The flat vacuum chamber of a carton gripper lies between two plates of 460 x 850 mm and already has its long sides, 40 mm high and 420 mm apart. Each remaining end must be closed by a part that takes three M6 screws passing from plate to plate, 415 mm from the chamber's middle, on the centreline and 110 mm either side of it. Inside is 0.25 bar less than outside, the robot has to carry every gram at the end of its arm, and 1,200 are needed a year.

Every gram here costs payload, so the part is aluminium, and bar stock already has faces flat enough to seal against the plates with a bead of sealant. A bar of 20 x 40 mm between the long sides ends flush with the plates' edges, with the screws in the middle of its width. It is 419 ±0.5 mm long, with the holes 110 mm apart about its middle. At 420 mm, which is the whole gap, a cut slightly long, or the paint, would jam it or push the long sides apart; sealant fills the half millimetre or so left at each end.

The vacuum pushes it inward with 0.025 N/mm² × 40 mm = 1 N per millimetre. Even as a beam held only at its ends it would see 22 N m, or 8 MPa, so 20 mm is set by the room round the screws rather than by strength. The three 6.6 mm holes run right through the 40 mm height and leave 6.7 mm of metal on either side. There is no thread in the bar, so the screws clamp plate, bar and plate together. It is painted after drilling.

CAD program (FreeCAD, mm):

```python
"""Short bar.

Z runs along the bar from one end, so the chamber's centreline is at z = 209.5; X is its width and Y its height, both from the middle.
"""

import FreeCAD as App
import Part
from FreeCAD import Vector

CLEAR = {6: 6.6}
PAD_SIZE = (460, 850)
CHAMBER_H = 40
CHAMBER_BAR = 20
SHORT_BAR_SCREWS = (-110, 0, 110)
SHORT_BAR = PAD_SIZE[0] - 2 * CHAMBER_BAR - 1  # sawn to +-0.5, so that it drops in painted; sealant fills the gap at each end

part = Part.makeBox(CHAMBER_BAR, CHAMBER_H, SHORT_BAR, Vector(-CHAMBER_BAR / 2, -CHAMBER_H / 2, 0))
holes = [
    Part.makeCylinder(CLEAR[6] / 2, CHAMBER_H + 2, Vector(0, -CHAMBER_H / 2 - 1, x + SHORT_BAR / 2), Vector(0, 1, 0))
    for x in SHORT_BAR_SCREWS
]

result = part.cut(holes)
Part.show(result)
```
